When a patient's knee gives way in a walking exoskeleton, the shin pushes forward with 600 N on a curved steel shell, and this part has to lead that push into the leg. The shell is 2.5 mm sheet, 83 mm in outside radius about a vertical axis, and wraps the front half of the shin. On its outer side it touches a 40 mm square steel block with edges rounded to 3 mm, whose inner face is 83 mm from the shell's axis and whose front face is 20 mm ahead of it. The shell is 102 mm high, and the block overlaps only its top 22 mm. The push acts at the middle of the shell's front, 51 mm below its top edge. 300 a year; shell and block are steel, and all three pieces stay together for good.

Left alone, the shell would fold beside the block. The push acts about 95 mm to one side, which makes 57 N·m, and 2.5 mm sheet has almost no strength in that direction. The rib is therefore a flat crescent that lies level, so the same moment bends it on edge.

It is laser-cut from 10 mm S235. Its inner edge follows the shell at 83 mm radius for a continuous weld. The outer edge is a 95 mm arc set off centre, toward the block. This makes the crescent deepest where the moment is greatest: about 24 mm at the block, 15 mm at the front and 6 mm near its far end, 60 mm past the middle.

The thick end is cut square, bevelled above and below, and butts on the flat of the block's front face over 18.6 mm. There 57,000 / (10 × 18.6² / 6) = 99 MPa. The push also acts 37 mm below the rib's middle, and those 22 N·m bend it the flat way: 22,200 / (18.6 × 10² / 6) = 72 MPa. With 3 MPa of plain pull that makes 174 MPa, if the shell's own weld to the block takes no share, against a yield of 235 MPa. At 10 mm thick it fits within the 22 mm of overlap, 9 mm below the shell's top and 3 mm above the block's lower end, with room for welds above and below.

These sums need the full 10 mm fused, and a plain square end wouldn't give that. There is room below for a 3 mm fillet only; two of those have 4.2 mm of throat, and the first moment alone would bring them to 235 MPa. The end is therefore bevelled 4 mm at 45° above and below, ground after the laser cutting. That leaves a nose of 2 mm, and the end is welded right through from both sides.

The model, in FreeCAD:

```python
"""Cuff rib. It leads the knee's push from the shell into the link block; +x is outward."""

import FreeCAD as App
import Part
from FreeCAD import Vector

BLOCK = 40
CUFF = 83
CUFF_RIB = 10
CUFF_RIB_RADIUS = 95
CUFF_RIB_CENTRE = (11, -4)
CUFF_RIB_END = -60
CUFF_RIB_BEVEL = 4  # above and below, so that the thick end is welded right through

rib = Part.makeCylinder(CUFF_RIB_RADIUS, CUFF_RIB, Vector(*CUFF_RIB_CENTRE, 0))
rib = rib.cut(Part.makeCylinder(CUFF, CUFF_RIB))
rib = rib.common(
    Part.makeBox(
        3 * CUFF,
        CUFF + BLOCK,
        CUFF_RIB,
        Vector(CUFF_RIB_END, -BLOCK / 2 - (CUFF + BLOCK), 0),
    )
)

end_edges = [e for e in rib.Edges if abs(e.CenterOfMass.x - CUFF_RIB_END) < 1e-3]
rib = rib.makeFillet(5, [min(end_edges, key=lambda e: e.CenterOfMass.y)])

bevel_edges = [
    e
    for e in rib.Edges
    if abs(e.CenterOfMass.y + BLOCK / 2) < 1e-3
    and abs(e.CenterOfMass.z - CUFF_RIB / 2) > 1
]
rib = rib.makeChamfer(CUFF_RIB_BEVEL, bevel_edges)

result = rib
Part.show(result)
```
